Behind a generator's rear panel, this part carries a filter board and returns 10 A at 13.56 MHz from the panel to the cold plate. With x from the centreline, y from the panel's inner face and depth below the plate's underside, the plate starts at y = 173 and has M4 threads at y = 183, x = -79, -16, 16 and 89; the panel has 5.5 mm holes at x = 33.5 and 110, 12 mm down, and vents that rise to 9 mm down between x = -51 and 2 and to 20.5 mm down right of x = 15. The board's top hangs 10 mm down on M3 screws at (-36, 40), (74, 40), (-36, 116) and (74, 150); a screening box fixes below at x = -78 and 96, y = 48 and 123, a screen above at (17, 119) and (37, 119), a 12 x 1 mm strap at 500 V passes at (-28, 146), and cables pass at (-54, 90) and (66, 19); 600 a year.

High-frequency current wants a wide, short path, so the return is one sheet, 188 mm wide, and not a wire. It is 2 mm 5052, laser cut, with a single bend and left bare for contact.

The front edge laps 18 mm under the cold plate and takes its four screws. The flange for the rear panel is 96 mm wide, from x = 24 to 120. Further left it would cover the taller vents; here its lower edge stops 1 mm above them.

The strap passes through a 26 x 16 mm window with rounded corners. That leaves at least 7 mm of air all round at 500 V. Two 16 mm holes take grommets for the cables.

Pressed-in fasteners give threads that 2 mm sheet can't: two M5 nuts in the flange, six M4 nuts for the box and the screen, and four standoffs for the board. The board can then be screwed on from below.

CAD program (CadQuery, mm):

```python
"""Filter shelf. y = 0 is the rear panel's outer face, so its inner face is at y = 2; z points up, with the cold plate's underside at 111."""

import cadquery as cq

CLEAR = {3: 3.4, 4: 4.5, 5: 5.5, 6: 6.6}
PRESS_HOLE = {"Clinch nut M3": 4.2, "Clinch nut M4": 5.4, "Clinch nut M5": 6.4, "Standoff": 4.2, "Switch stud": 3, "Stud": 4,
              "Earth stud": 6}
T = 2
PLATE_Y, PLATE_LENGTH, PLATE_Z = 325, 300, 111
PLATE_REAR = PLATE_Y - PLATE_LENGTH / 2
STRAP_X = -28
STRAP_Y = 148
BOX_LEFT = -68
BOX_RIGHT = 86
BOX_LIP = 17
GROMMETS = [(-54, 92), (66, 21)]
SCREEN_Y = 134
FILTER_HOLES = [(-36, 42), (74, 42), (-36, 118), (74, 152)]
REAR_FILTER = [(33.5, 99), (110, 99)]
SHELF_PLATE = [(x, PLATE_REAR + 10) for x in (-79, -16, 16, 89)]
BOX_SCREWS = [(x, y) for x in (BOX_LEFT - 10, BOX_RIGHT + 10) for y in (50, 125)]
SCREEN_SCREWS = [(x, SCREEN_Y - 13) for x in (17, 37)]

z = PLATE_Z - T / 2

plate = cq.Workplane("XY", origin=(BOX_LEFT - BOX_LIP, 8, PLATE_Z - T)).box(
    BOX_RIGHT - BOX_LEFT + 2 * BOX_LIP, PLATE_REAR + 18 - 8, T, centered=False)

# Bent sheet, inside radius one thickness
flange = (
    cq.Workplane("YZ", origin=(24, 0, 0))
    .moveTo(T, z - 18.5)
    .lineTo(T, PLATE_Z - 2 * T)
    .tangentArcPoint((2 * T, 2 * T))
    .lineTo(36, PLATE_Z)
    .lineTo(36, PLATE_Z - T)
    .lineTo(3 * T, PLATE_Z - T)
    .tangentArcPoint((-T, -T))
    .lineTo(2 * T, z - 18.5)
    .close()
    .extrude(120 - 24)
)

strap_slot = (
    cq.Workplane("XY", origin=(STRAP_X, STRAP_Y, z))
    .box(26, 16, 2 * T)
    .edges("|Z")
    .fillet(3)
)

shelf = (
    plate.union(flange)
    .cut(strap_slot)
    .copyWorkplane(cq.Workplane("XY", origin=(0, 0, PLATE_Z)))
    .pushPoints(GROMMETS)
    .hole(16)
    .pushPoints(SHELF_PLATE)
    .hole(CLEAR[4])
    .pushPoints(BOX_SCREWS + SCREEN_SCREWS)
    .hole(PRESS_HOLE["Clinch nut M4"])
    .pushPoints(FILTER_HOLES)
    .hole(PRESS_HOLE["Standoff"])
    .copyWorkplane(cq.Workplane("XZ"))
    .pushPoints(REAR_FILTER)
    .hole(PRESS_HOLE["Clinch nut M5"])
)

result = shelf
```
